On the right of a stacker's chassis, something has to tie the deck to the castor's plate and to the mast's wall, and carry the bumper. We build 120 trucks a year.

Take x from the fork heel (forks positive), y from the middle (right negative), z from the floor. The castor's plate has its top at 131, the deck its underside at 383. The wall's edge is at y = −321, from x = −251 to −239. The drive wheel pushes the deck up at x = −510, y = 0 with up to 9 kN, shared with the left side. The drive unit sweeps a radius of 161 about that point. It hangs from a 15 mm plate against the deck's underside, whose edge on this side runs from x = −390, y = −150 to x = −426, y = −244.

The bumper's bracket bolts on from outside with two M12 at x = −258 and −179, z = 171. Its inner face is at y = −336, and three 1 mm shims fill the gap to a face at y = −333; none to six of them take up what the two weldments stray. At the rear a corner plate leans in: its inner face runs from about x = −159 at z = 290 to −203 at z = 383. The outer band's inside is at y = −397.

The job is a shear wall between two plates, 252 mm high, with one bend. I use 12 mm S235: it fills the space from the wall's edge at 321 to the bumper's shims at 333, and gives an M12 bolt nearly seven turns.

From x = −162 it runs straight for 120 mm, past the wall and both bolts. Then it bends inward by 50° and ends at x = −397, y = −196. That brings support to within 226 mm of the steering axis, where the deck is pushed up, and still clears the drive unit's sweep of 161, and the plate it hangs from by 10 mm. The bend also keeps the plate from buckling sideways. Its inner radius is 12, equal to the thickness.

The top corner at the rear is cut off at a slant, 3 mm clear of the leaning corner plate.

Laser and press brake make the blank. The two M12 holes are drilled and tapped in a jig after the chassis is welded, because welding moves them. Powder coat follows.

The model, in FreeCAD:

```python
"""Web right."""

import FreeCAD as App
import Part
from FreeCAD import Vector

Y = Vector(0, 1, 0)
Z = Vector(0, 0, 1)

HALF = 400  # half of the width
SLOT_Z0 = 142
BRACKET_TOP = 200
PLATE_Z0 = 383
POST_KNEE = 270
CASTOR_Z = 116
CASTOR_PLATE_T = 15
WEB_T, WEB_Y, WEB_END, WEB_INNER = 12, 333, -162, 196
WEB_PATH = [(WEB_END, WEB_Y), (-282, WEB_Y), (-397, WEB_INNER)]
BUMPER_BOLT_Z = (SLOT_Z0 + BRACKET_TOP) / 2


def folded(z, points, t, r):
    """Section of a bent sheet: points follow one skin, the metal lies to their left, r is the inner radius."""
    start, corner, end = [Vector(x, y, z) for x, y in points]
    n1 = Z.cross((corner - start).normalize())
    n2 = Z.cross((end - corner).normalize())
    centre = corner + (n1 + n2) * ((r + t) / (1 + n1.dot(n2)))
    middle = (n1 + n2).normalize()

    # outer skin
    a, b, c = [centre - n * (r + t) for n in (n1, middle, n2)]
    # inner skin
    d, e, f = [centre - n * r for n in (n1, middle, n2)]
    start_in, end_in = start + n1 * t, end + n2 * t

    return Part.Face(Part.Wire([
        Part.LineSegment(start, a).toShape(),
        Part.Arc(a, b, c).toShape(),
        Part.LineSegment(c, end).toShape(),
        Part.LineSegment(end, end_in).toShape(),
        Part.LineSegment(end_in, f).toShape(),
        Part.Arc(f, e, d).toShape(),
        Part.LineSegment(d, start_in).toShape(),
        Part.LineSegment(start_in, start).toShape(),
    ]))


def make_web_left():
    z0 = CASTOR_Z + CASTOR_PLATE_T
    web = folded(z0, WEB_PATH, WEB_T, WEB_T).extrude(Z * (PLATE_Z0 - z0))

    corner = Part.Face(Part.makePolygon([
        Vector(WEB_END, HALF, POST_KNEE + 20),
        Vector(WEB_END, HALF, PLATE_Z0),
        Vector(WEB_END - 44, HALF, PLATE_Z0),
        Vector(WEB_END, HALF, POST_KNEE + 20),
    ])).extrude(Y * -100)
    web = web.cut(corner)

    # tapped in a jig after welding
    for x in (-258, -179):
        web = web.cut(Part.makeCylinder(12 / 2, WEB_T + 2, Vector(x, WEB_Y + 1, BUMPER_BOLT_Z), Y * -1))
    return web.removeSplitter()


left = make_web_left()

result = left.mirror(Vector(0, 0, 0), Y)
Part.show(result)
```
